Each lamp flap of a disinfection robot turns on an upright axis. This piece holds its upper bearing. There are three flaps to a robot, so 900 pieces a year.

Datum: the flap's axis at the top face of the frame plate, z up, in mm.

- Frame plate: aluminium, 5 thick; it can be bored and tapped. Its outer edge is only 23 from the axis.
- Body shell: its inside is 27 from the axis on the same side.
- Bearing: sealed 6001, 12 × 28 × 8, lying from z −4 to z 4. The inner ring turns with the shaft.
- Shaft: 12 diameter, up to z 9, hollow, with a lamp cable coming out of its top. Below z −4.5 it thickens to 16.
- Load: the flap's weight rests on the lower bearing. Here there is only side load, under 10 N in a hard stop.
- The piece goes on from above, after the flap is in place.
- Peroxide vapour reaches it.

With under 10 N of side load, strength settles nothing; what matters is that the bearing sits true to the plate. Everything round can be turned from one aluminium bar, and anodising protects it from the vapour.

A 34 mm spigot, 4 mm deep, centres the housing in the plate. The bearing seat starts inside that spigot and runs 8 mm up, so half the bearing lies within the plate and the housing stays 7 mm high. The seat is 0.016 mm under 28 mm, a press fit that holds the outer ring. A 3 mm lip above it, open to 25 mm, stops the ring and leaves the shaft and its cable free.

The flange is 50 mm across, which keeps 2 mm from the shell. Three 4.5 mm holes lie on a 42 mm circle, with one pointing inward. A hole pointing straight outward would sit 21 mm from the axis, on the plate's very edge.

CAD program (FreeCAD, mm):

```python
"""Flap housing."""

import math
import FreeCAD as App
import Part
from FreeCAD import Vector

HOUSING_D, HOUSING_FLANGE, HOUSING_PCD, HOUSING_SPIGOT, HOUSING_PILOT = 50, 7, 42, 34, 4
BEARING_6001 = (12, 28, 8, 17.1)
CLEAR = {3: 3.4, 4: 4.5, 5: 5.5, 6: 6.6, 8: 9}
LEAD_IN = 0.5


def sin(angle):
    return math.sin(math.radians(angle))


def cos(angle):
    return math.cos(math.radians(angle))


def circle_of(radius, angles, centre=(0, 0)):
    return [(centre[0] + radius * cos(a), centre[1] + radius * sin(a)) for a in angles]


HOUSING_HOLES = circle_of(HOUSING_PCD / 2, (60, 180, 300))


def half_section(corners):
    """Half the section of a round piece, in (radius, z)."""
    points = [Vector(r, 0, z) for r, z in corners]
    return Part.Face(Part.makePolygon(points + points[:1]))


def holes(points, d, z, depth):
    """Holes right through, along z."""
    return [Part.makeCylinder(d / 2, depth, Vector(x, y, z)) for x, y in points]


bearing = BEARING_6001
count = 1
pilot = HOUSING_PILOT

seat, floor = bearing[1] / 2 - 0.008, count * bearing[2] - pilot  # N7
lip = bearing[1] / 2 - 1.5

housing = half_section([
    (seat, -pilot + LEAD_IN),
    (seat + LEAD_IN, -pilot),
    (HOUSING_SPIGOT / 2 - LEAD_IN, -pilot),
    (HOUSING_SPIGOT / 2, -pilot + LEAD_IN),
    (HOUSING_SPIGOT / 2, 0),
    (HOUSING_D / 2, 0),
    (HOUSING_D / 2, HOUSING_FLANGE - LEAD_IN),
    (HOUSING_D / 2 - LEAD_IN, HOUSING_FLANGE),
    (lip, HOUSING_FLANGE),
    (lip, floor),
    (seat, floor),
]).revolve(Vector(0, 0, 0), Vector(0, 0, 1), 360)
housing = housing.cut(holes(HOUSING_HOLES, CLEAR[4], -1, HOUSING_FLANGE + 2))

result = housing
Part.show(result)
```
